The front grip of a grill's lid is hollow and open underneath. Close it, and give the latch something to catch. Datum: middle of the lid in plan, front −y, z up from the plane where the plates meet, mm.
- Opening: 145 wide, front edge y −111.5 with 39.5 corner radii. The rear edge follows an oval of 71.8 radius about centres at x ±58.5, y 0. The two sharp corners at its ends are rounded to 2. The grip's lower edge is at z 6.
- Support faces at z 8.5: two bosses (±26, −100) with pilots for ST2.9 screws, and three rests at x −58, 0, 58, y −80.
- Latch: a leaf 26 wide and 3 thick comes up from below. At z 9.3 its front face is at y −103.2, and a hook stands 2.2 forward of it. The leaf must be free to bend back 3.

The hook pushes sideways with about 8 N on closing and pulls down with about 4 N when the cooker is lifted. Fingers touch this part; it gets warm. Make 100,000 a year.

The supports stand 2.5 mm above the grip's edge, so a flat plate 2.5 mm thick ends flush and gives the fingers no step. It follows the opening with a gap of 0.3 mm.

I compression-mould it in phenolic, which stays stiff when warm. Phenolic is too brittle for snap fits, so two screws hold it.

The latch enters through a 29 × 8 mm window, which leaves 1.5 mm on each side of the leaf. The window's front edge is the catch. It lies 0.3 mm ahead of the leaf, so 1.9 mm of the hook rests on it, with 0.8 mm of play in height. Behind the leaf about 4.7 mm stays free for its swing. In front of the window nearly 8 mm of plate remains, with a screw on each side, ample for 8 N.

The model, in OpenSCAD:

```openscad
// Handle cover. Its underside is at z = 0 here, which is z 6 in the brief; x and y are the same.

$fn = 96;

PITCH = 117;  // between the centres of the oval's round ends
SHELL_R = 71.5;
WALL = 2.5;
DRAFT = 1;
SPLIT = 62;  // height at which the plates meet
RIM = 6;  // from there to the grip's lower edge
PLAY = 0.3;
SIDES = [-1, 1];
CLEAR_29 = 3.3;
HANDLE_REACH = 114;
HANDLE = [150, -HANDLE_REACH, 42];  // width, reach, corner radius
HANDLE_SCREWS = [for (s = SIDES) [s * 26, -100]];
GRIP_REACH = 98;
LATCH_W = 26;
LEAF_T = 3;
LEAF_LEAN = 2;
LEAF_GAP = 0.8;
LATCH_Y = -GRIP_REACH - LEAF_GAP;
LATCH_Z = 32;
HOOK_PLAY = 0.8;
HOOK_WINDOW = 8;
HOOK_Z = SPLIT + RIM + WALL + HOOK_PLAY - LATCH_Z;
LIP_Y = LATCH_Y - HOOK_Z * tan(LEAF_LEAN) - LEAF_T - PLAY;

ARC_STEPS = 32;
eps = 0.01;

// Points of an arc, without its first one
function arc(centre, r, from, to) = [
    for (i = [1 : ARC_STEPS])
        let (t = from + (to - from) * i / ARC_STEPS)
        centre + r * [cos(t), sin(t)]
];

// Plan of the hollow in the lid's grip; tip_r rounds the two sharp corners.
function wing_room(wing, inset = WALL, shell_r = SHELL_R, tip_r = 2) =
    let (
        corner_r = wing[2] - inset,
        oval_r = shell_r + PLAY + inset - WALL,
        front = wing[1] + inset,
        corner = [wing[0] / 2 - inset - corner_r, front + corner_r],
        oval = [PITCH / 2, 0],

        // The tip's round touches the corner's arc from inside and the oval from outside
        a = corner_r - tip_r,
        b = oval_r + tip_r,
        to_oval = oval - corner,
        d = norm(to_oval),
        angle = atan2(to_oval[1], to_oval[0])
            - acos((a * a + d * d - b * b) / (2 * a * d)),
        tip = corner + a * [cos(angle), sin(angle)],
        tip_end = atan2(oval[1] - tip[1], oval[0] - tip[0]),

        right = concat(
            [[corner[0], front]],
            arc(corner, corner_r, -90, angle),
            arc(tip, tip_r, angle, tip_end),
            arc(oval, oval_r, tip_end - 180, -90)
        )
    )
    concat(
        right,
        [for (i = [len(right) - 1 : -1 : 0]) [-right[i][0], right[i][1]]]
    );

// Solid between two outlines that have the same number of points
module loft(bottom, top, h) {
    n = len(bottom);
    polyhedron(
        points = concat(
            [for (p = bottom) [p[0], p[1], 0]],
            [for (p = top) [p[0], p[1], h]]
        ),
        faces = concat(
            [[for (i = [0 : n - 1]) i]],
            [[for (i = [n - 1 : -1 : 0]) n + i]],
            [for (i = [0 : n - 1]) [i, n + i, n + (i + 1) % n]],
            [for (i = [0 : n - 1]) [i, n + (i + 1) % n, (i + 1) % n]]
        )
    );
}

module cover() {
    inset = WALL + PLAY;
    lean = WALL * tan(DRAFT);
    loft(
        wing_room(HANDLE, inset),
        wing_room(HANDLE, inset + lean, tip_r = 2 - lean),
        WALL
    );
}

// The front edge of the window is the latch's lip
module window() {
    translate([0, LIP_Y + HOOK_WINDOW / 2, -eps])
        linear_extrude(height = WALL + 2 * eps)
            offset(r = 1) offset(delta = -1)
                square([LATCH_W + 3, HOOK_WINDOW], center = true);
}

module screws() {
    for (p = HANDLE_SCREWS)
        translate([p[0], p[1], -eps])
            cylinder(d = CLEAR_29, h = WALL + 2 * eps);
}

difference() {
    cover();
    window();
    screws();
}
```
